A PTFE ring seals the needle of a paint gun, and this screw squeezes it. Take the rear face of the gun's head as datum. The hole there is tapped M8×0.75 to 7 mm deep, and the ring's near end lies 5 mm deep when new. The screw must be able to follow it 2 mm further in.

The 3 mm needle runs through the middle and must not touch. Within 4.5 mm of the needle's axis, the trigger swings as close as 8.2 mm behind the datum. The underside of the gun's bridge is 7 mm above the needle's axis, so a spanner can only come from below or the side.

The user tightens it now and then, with paint and thinner about. The aluminium thread in the head must not seize. Fifty thousand a year, please.

The screw is turned from 9 mm hexagon brass bar and nickel-plated; brass does not seize in aluminium as a like metal could. The hexagon's corners reach 5.2 mm from the axis, which clears the bridge above by 1.8 mm.

It is 13 mm long. With 5 mm in the hole it stands out 8 mm, just inside the trigger's 8.2 mm. The hexagon takes the last 4 mm, leaving 4 mm between it and the head, so the 2 mm of take-up never brings it against the face. A 2 mm relief behind the thread lets the tool run out. The 3.2 mm bore clears the needle by 0.1 mm all round, and the flat front end bears on the ring. Both ends of the hexagon are chamfered.

The model, in OpenSCAD:

```openscad
// Packing screw. z = 0 is its front end, on the ring, and z points rearward; the head's rear face lies at z = 5 when the ring is new.

$fn = 96;

packing_thread = [8, 0.75];
relief = 2;  // length of a thread's relief
needle_d = 3;
packing_af = 9;
packing_head = 4;
packing_screw_l = 13;
eps = 0.01;

function relief_d(thread) = round(10 * (thread[0] - 1.4 * thread[1])) / 10;

// Turned outline of a hexagon with chamfered ends.
function hex_outline(af, low, high) =
    let (
        corners = af / cos(30),
        edge = round(100 * (corners - af) / 2 * tan(30)) / 100
    )
    [[af, low], [corners, low + edge], [corners, high - edge], [af, high]];

// Turned outline of a thread that runs from its tip up to a shoulder.
function screw_outline(thread, tip, shoulder) =
    let (d = thread[0], pitch = thread[1], neck = relief_d(thread))
    [
        [d - 1.4 * pitch, tip],
        [d, tip + 0.7 * pitch],
        [d, shoulder - relief],
        [neck, shoulder - relief],
        [neck, shoulder]
    ];

packing_screw_out = concat(
    screw_outline(packing_thread, 0, packing_screw_l - packing_head),
    hex_outline(packing_af, packing_screw_l - packing_head, packing_screw_l)
);
inside = [[needle_d + 0.2, packing_screw_l], [needle_d + 0.2, 0]];

module hexagon() {
    translate([0, 0, -eps])
        cylinder(d = (packing_af + 0.002) / cos(30), h = packing_screw_l + 2 * eps, $fn = 6);
}

module packing_screw() {
    intersection() {
        rotate_extrude()
            polygon([for (p = concat(packing_screw_out, inside)) [p[0] / 2, p[1]]]);
        hexagon();
    }
}

packing_screw();
```
